Inside a desk lamp's shade, a mount has to hold the lampholder and anchor the shade to its swivel. The shade's neck is 38 mm inside. Take the centre of the holder's back as datum. An M10 x 1 stud enters square through the neck's wall 24.5 mm above it and reaches 7.5 mm inwards; the wall must be clamped against it. The holder is 28 mm across and has two M3 screws 18 mm apart, on a line square to the stud, reaching 6 mm above its back. Two 1.9 mm leads rise 1.5 mm each side of the centre and go into the stud's bore. Fitting a bulb may push with 20 N along the axis. 20,000 a year, in a warm, dry place.

One piece can be both the holder's mount and the stud's nut. Its curved saddle, thin leg and small bosses would take many cuts from solid, so it is a zinc die casting, with one slide for the saddle and three tapped holes.

The saddle is 15 mm across and curved to the neck's 19 mm radius, so it spreads the clamp load and can't turn. Through saddle and leg the stud gets about 6 mm of thread.

A leg 17 mm wide and 3 thick at its foot drops to a fork under the stud's side. The 20 N push bends it at about 16 MPa. The fork is 3 mm thick and open in the middle, so the leads pass freely. Its two bosses, 6.5 mm high, give the M3 screws their thread.

CAD program (FreeCAD, mm):

```python
"""Bracket. The holder's back lies at z = 0; the leads come down through the open fork."""

import math
import FreeCAD as App
import Part
from FreeCAD import Vector

LAMP_M = 10
DRAFT_OUT = 0.8
DRAFT_IN = 2
CAST_ROUND = 0.4
NECK_D = 40
SHADE_L = 124
STUD_DOWN = 31
SHADE_T = 1
FORK_W, FORK_T, FORK_ROOT = 7, 3, 16
LEG_X, LEG_T, LEG_W, LEG_TOP, LEG_ROUND = 14, 3, 17, 8.5, 7
SADDLE_D = 15
FIX_M, FIX_PITCH, FIX_D, FIX_H = 3, 18, 6.5, 6.5        # bosses for the holder's two screws
HOLDER_H = 20
BULB_L = 48
BULB_IN = 0.5                               # its face is at the shade's rim, where fingers reach it
NECK_IN = NECK_D / 2 - SHADE_T
STUD_UP = SHADE_L - BULB_IN - BULB_L - HOLDER_H - STUD_DOWN

machined = True

O = Vector(0, 0, 0)
X = Vector(1, 0, 0)
Z = Vector(0, 0, 1)
slope_in = math.tan(math.radians(DRAFT_IN))
slope_out = math.tan(math.radians(DRAFT_OUT))

neck = Part.makeCylinder(NECK_IN, SHADE_L, Vector(0, 0, -SHADE_L / 2)).rotated(O, Z, 180)
saddle = Part.makeCone(
    SADDLE_D / 2, SADDLE_D / 2 - NECK_IN * slope_in, NECK_IN, Vector(LEG_X, 0, STUD_UP), X
).common(neck)

# The fork: a half ring with round ends, and the root that joins it to the leg
mid_r = FIX_PITCH / 2
out_r = mid_r + FORK_W / 2
in_r = mid_r - FORK_W / 2
root_y = FORK_ROOT / 2
root_x = math.sqrt(out_r**2 - root_y**2)
root_angle = math.degrees(math.asin(root_y / out_r))
fork_draft = FORK_T * slope_in

# The ring's two flanks, from the root to the round ends
flank = Part.makeCone(out_r, out_r - fork_draft, FORK_T, O, Z, 90 - root_angle)
flanks = [flank.rotated(O, Z, root_angle), flank.rotated(O, Z, -90)]

# Between the flanks; the draft rounds the inner corners at the root
core = Part.Face(
    Part.makePolygon([O, Vector(root_x, -root_y, 0), Vector(root_x, root_y, 0), O])
).extrude(Vector(0, 0, FORK_T))
for y in (-root_y, root_y):
    core = core.cut(Part.makeCone(0, fork_draft, FORK_T, Vector(root_x, y, 0)))

root = Part.Face(
    Part.makePolygon([
        Vector(root_x, -root_y, 0),
        Vector(root_x, root_y, 0),
        Vector(root_x, root_y - fork_draft, FORK_T),
        Vector(root_x, -root_y + fork_draft, FORK_T),
        Vector(root_x, -root_y, 0),
    ])
).extrude(Vector(LEG_X - root_x, 0, 0))

opening = Part.makeCone(in_r, in_r + fork_draft, FORK_T).rotated(O, Z, 180)
ring = core.multiFuse(flanks + [root]).removeSplitter().cut(opening)

fix_points = [Vector(0, -mid_r, 0), Vector(0, mid_r, 0)]
ends = [
    Part.makeCone(FORK_W / 2, FORK_W / 2 - fork_draft, FORK_T, c, Z, 180).rotated(c, Z, 90)
    for c in fix_points
]
fork = ring.multiFuse(ends).removeSplitter()

bosses = [
    Part.makeCone(FIX_D / 2, FIX_D / 2 - FIX_H * slope_in, FIX_H, c) for c in fix_points
]

leg_h = STUD_UP + LEG_TOP
leg_draft = leg_h * slope_out
leg = Part.makeWedge(
    -LEG_T / 2, 0, -LEG_W / 2, -LEG_W / 2 + leg_draft, -LEG_T / 2 + leg_draft,
    LEG_T / 2, leg_h, LEG_W / 2, LEG_W / 2 - leg_draft, LEG_T / 2 - leg_draft,
)
leg = leg.rotated(O, X, 90).translated(Vector(LEG_X, 0, 0))
top_edges = [
    e for e in leg.Edges
    if e.BoundBox.ZMin > leg_h - 0.01 and e.BoundBox.YLength < 0.01
]
leg = leg.makeFillet(LEG_ROUND, top_edges)

p = fork.multiFuse(bosses + [leg]).removeSplitter()
foot = Vector(LEG_X - LEG_T / 2, 0, FORK_T)
foot_edge = min(p.Edges, key=lambda e: e.CenterOfMass.distanceToPoint(foot))
p = p.makeFillet(2 * CAST_ROUND, [foot_edge])
p = p.fuse(saddle).removeSplitter()

if machined:
    for c in fix_points:
        p = p.cut(Part.makeCylinder(FIX_M / 2, FIX_H, c))
    p = p.cut(Part.makeCylinder(LAMP_M / 2, NECK_D, Vector(0, 0, STUD_UP), X))

result = p
Part.show(result)
```
